A 12.5 kg transformer sits in a case with a floor of 1.5 mm steel. Two parallel supports carry it, and this is one of them. The datum is on the floor, midway between the support's two transformer bolts; y runs to the front.
- M6 bolts from above at y = ±58 mm, to be tightened without reaching underneath.
- The coil hangs 29 mm below the core and must clear the floor by 2 mm or more. Its cheeks, at y = 0 and ±42 mm, come to 15 mm from the bolts' line, and the winding between them to 16.2 mm. Their corners are rounded, to 15 mm on the cheeks and 28 mm on the winding. It lies at x < 0 on one support and at x > 0 on the other.
- Floor free from y = -108.5 to 158.5.
- Connectors and switches hang over both ends, as low as 9 mm above the floor at y = -108 and 13 mm at y = -100.
- Two 4 mm pegs on the floor: x = 20, y = -75 and 125.
- On the support that has the coil at x < 0, a signal loom of 4.3 mm runs along the other side, x > 0, at y = -55 to -15, 18 mm up. The second support has no loom.
- Transport jolts of 5 g, so 307 N on each support. Quantity: 1,600 a year.

The coil sets the height: 32 mm leaves 3 mm to the floor and 1.8 mm to the rail's own flange. A hat section folded from 1.5 mm steel reaches that height. Its 24 mm crown keeps the web 3 mm from the coil, and its 15 mm flanges give room for spot welds to the floor.

It is 266 mm long, nearly the whole free floor, so the load reaches the stiff edges of the case. Even without the floor's help, a jolt gives about 12.4 N·m / 1,170 mm³ = 11 MPa at the bolt hole, and 182 N x 10 mm / 94 mm³ = 19 MPa in the low rear end.

Over the last 40 mm the ends slope down to 5 mm, which clears the connectors and switches. Holes of 8.7 mm take M6 clinch nuts, so the bolts need no spanner below. Two 4.2 mm holes drop over the pegs and place the rail for welding. Two bridges lanced in the web take the loom's ties, so that no tie passes over a bare hole. They stand out 3.5 mm. On the support where they face the coil they lie clear of its cheeks, and one is 3 mm from the winding's rounded corner.

The part in build123d (millimetres):

```python
"""Rail. Hat section under the transformer, spot welded to the floor from wall to wall; its ends slope down under the connectors and keys."""

from build123d import *

D = 276
T, R = 1.5, 1  # sheet and inside bend radius
BEND = R + T
CLINCH_HOLE = 8.7  # for M6
TONGUE = 58
CORE_Y = 115
LEG = TONGUE / 2
CORE_HOLES = [(a * 2.5 * LEG, b * 2 * LEG) for a in (-1, 1) for b in (-1, 1)]
RAIL_W, RAIL_H, RAIL_FLANGE, RAIL_TOE, RAIL_NOSE = 24, 32, 15, 5, 40
RAIL_ENDS = (7 - CORE_Y, D - BEND - 0.5 - CORE_Y)  # from just clear of the connector wall's tie bridges to the front lip
PEG_HOLE = 4.2
RAIL_PILOTS = [(20, -75), (20, 125)]
TIE_L = 20
TIE_W = 4
TIE_H = 3.5
RAIL_TIES = (-55, -15)
RAIL_TIE_UP = 18
RIGHT = Rot(0, 90, 0)
CUT = Mode.SUBTRACT
WEB_TIES = [Pos(RAIL_W / 2, y, RAIL_TIE_UP) * RIGHT * Rot(0, 0, 90) for y in RAIL_TIES]


def hump():
    """Outside of a tie bridge; its underside is the same shape, one thickness lower."""
    with BuildPart() as form:
        with BuildSketch(Plane.XZ):
            Trapezoid(TIE_L, TIE_H, 45, align=(Align.CENTER, Align.MIN))
        extrude(amount=TIE_W / 2, both=True)
    return form.part


HUMP = hump()

outer, inner = RAIL_W / 2, RAIL_W / 2 - T
with BuildPart() as rail:
    with BuildSketch(Plane.XZ.offset(-RAIL_ENDS[0])) as section:
        half = [(outer + RAIL_FLANGE, 0), (outer + RAIL_FLANGE, T), (outer, T), (outer, RAIL_H), (0, RAIL_H), (0, RAIL_H - T), (inner, RAIL_H - T), (inner, 0)]
        Polygon(*half, align=None)
        for corner, radius in ((half[2], R), (half[3], BEND), (half[6], R), (half[7], BEND)):
            fillet(section.vertices().sort_by_distance(corner)[0], radius)
        mirror(about=Plane.YZ)
    extrude(amount=RAIL_ENDS[0] - RAIL_ENDS[1])
    with BuildSketch(Plane.YZ):
        for end, inward in zip(RAIL_ENDS, (RAIL_NOSE, -RAIL_NOSE)):
            Polygon((end, RAIL_TOE), (end + inward, RAIL_H - BEND), (end + inward, RAIL_H), (end, RAIL_H), align=None)
    extrude(amount=RAIL_W, dir=(1, 0, 0), both=True, mode=CUT)
    with Locations([(0, y, RAIL_H) for x, y in CORE_HOLES[:2]]):
        Hole(CLINCH_HOLE / 2, T)
    with Locations(RAIL_PILOTS):
        Hole(PEG_HOLE / 2, T)
    with Locations(WEB_TIES):
        add(HUMP)
        with Locations((0, 0, -T)):
            add(HUMP, mode=CUT)

result = rail.part
```
